Something has to hold a small ball bearing in its seat and take its thrust. The bearing is a 6800, 10 × 19 × 5 mm, in an aluminium carrier of a robot joint. Datum is the bearing's front face.

In front of it the carrier has an M20 × 0.5 thread, 4.5 long. Your part may touch the outer ring only, which means nothing inside 17 mm. A 14 mm hub turns through the middle at up to about 20 rpm. From 5 mm forward, a larger rotor sweeps across the whole opening, so stay below that.

The thrust is 29 N and can come from either side. It must be possible to tighten the part, and undo it again, from the front. Six a year, for a dry joint with vacuum grease.

A threaded ring suits the space: it pushes evenly on the outer ring and leaves the middle open. I turn it from stainless 303, which cuts cleanly at this fine pitch and stands up to a spanner better than aluminium.

The outside is M20 × 0.5. The bore is 17 mm, which matches the bearing's outer shoulder and clears the turning hub by 1.5 mm all round. At 4.2 mm thick it stops 0.8 short of the rotor. Chamfers of 0.4 mm start the thread.

Four slots, 4 wide and 1.2 deep, are milled across the front face for a spanner with four lugs, since a hexagon has no room. Below them about 2.6 mm of full thread remains, five turns, far more than 29 N needs. Thread locker keeps it in place.

CAD program (CadQuery, mm):

```python
"""Small input ring nut."""

import cadquery as cq

SHOULDER = 1  # ball bearing 6800
LEAD = 0.4  # lead-in chamfers
SLOT_W, SLOT_DEEP, SLOT_ANGLE = 4, 1.2, 20  # spanner slots of the ring nut

hub_out = 5
outside = 19
nut_d = outside + 1
nut_t = hub_out - 0.8
outer_land = outside - 2 * SHOULDER

result = (
    cq.Workplane("XY")
    .circle(nut_d / 2)
    .extrude(nut_t)
    .edges("%CIRCLE")
    .chamfer(LEAD)
    .faces(">Z")
    .workplane()
    .hole(outer_land)
    .polarArray(nut_d / 2, SLOT_ANGLE, 360, 4)
    .rect(10, SLOT_W)
    .cutBlind(-SLOT_DEEP)
)
```
